- Holds the rim of a rolling diaphragm on an air spring's body and guides the outside of its fold. Datum: the body's top face.
- Body: a boss 88 across with six M4 threads, 8 deep, on a 76 circle. The diaphragm's rim, 68 across, lies in a recess in it.
- The fold is moulded for a 50 mm wall and a 1.5 mm lower corner, and rises 8 above the datum.
- A flat table top floats 13.4 above the datum and comes down by 3.
- Air under the diaphragm reaches 4 bar, which lifts the ring with at most 1,450 N.
- Indoor air, 5 to 40 °C; 800 a year.

The ring has two jobs: a flat clamp below and a smooth wall inside. It is turned from 6061 tube, drilled, tumbled and anodised. The bore is 50 mm with 1.5 mm radii at both ends, so the rubber never rolls over a sharp edge.

It is 8.5 mm high, just over the height of the fold, and the lowered top still clears it by 1.9 mm. The screws' heads may not use up that gap, so they sit in counterbores 4.5 mm deep. That leaves 4 mm of metal under each head. Six screws share 1,450 N, or about 240 N each, which is light work for M4.

The flat underside lands on the boss outside the diaphragm's rim. Metal stops the ring there, so tightening harder does not crush the rubber.

CAD program (FreeCAD, mm):

```python
"""Clamp ring."""

import math

import FreeCAD as App
import Part
from FreeCAD import Vector

M4_CLEAR = 4.5
EDGE = 0.5  # chamfer on turned edges
BOSS_D = 88
BORE = 50
RING_H, RING_R, RING_CBORE, RING_CBORE_H = 8.5, 1.5, 8, 4.5
RING_PCD = 76
RING_SCREWS = [
    Vector(RING_PCD / 2 * math.cos(a), RING_PCD / 2 * math.sin(a), 0)
    for a in (math.radians(60 * i) for i in range(6))
]
OVER = 1  # cutters run past the faces


def circles(shape, radius):
    """Circular edges of the given radius."""
    return [
        e
        for e in shape.Edges
        if isinstance(e.Curve, Part.Circle) and abs(e.Curve.Radius - radius) < 1e-6
    ]


ring = Part.makeCylinder(BOSS_D / 2, RING_H)
ring = ring.makeChamfer(EDGE, circles(ring, BOSS_D / 2))
ring = ring.cut(Part.makeCylinder(BORE / 2, RING_H + 2 * OVER, Vector(0, 0, -OVER)))
ring = ring.makeFillet(RING_R, circles(ring, BORE / 2))

cutters = []
for p in RING_SCREWS:
    cutters.append(
        Part.makeCylinder(M4_CLEAR / 2, RING_H + 2 * OVER, p + Vector(0, 0, -OVER))
    )
    cutters.append(
        Part.makeCylinder(
            RING_CBORE / 2, RING_CBORE_H + OVER, p + Vector(0, 0, RING_H - RING_CBORE_H)
        )
    )
ring = ring.cut(cutters)

result = ring
Part.show(result)
```
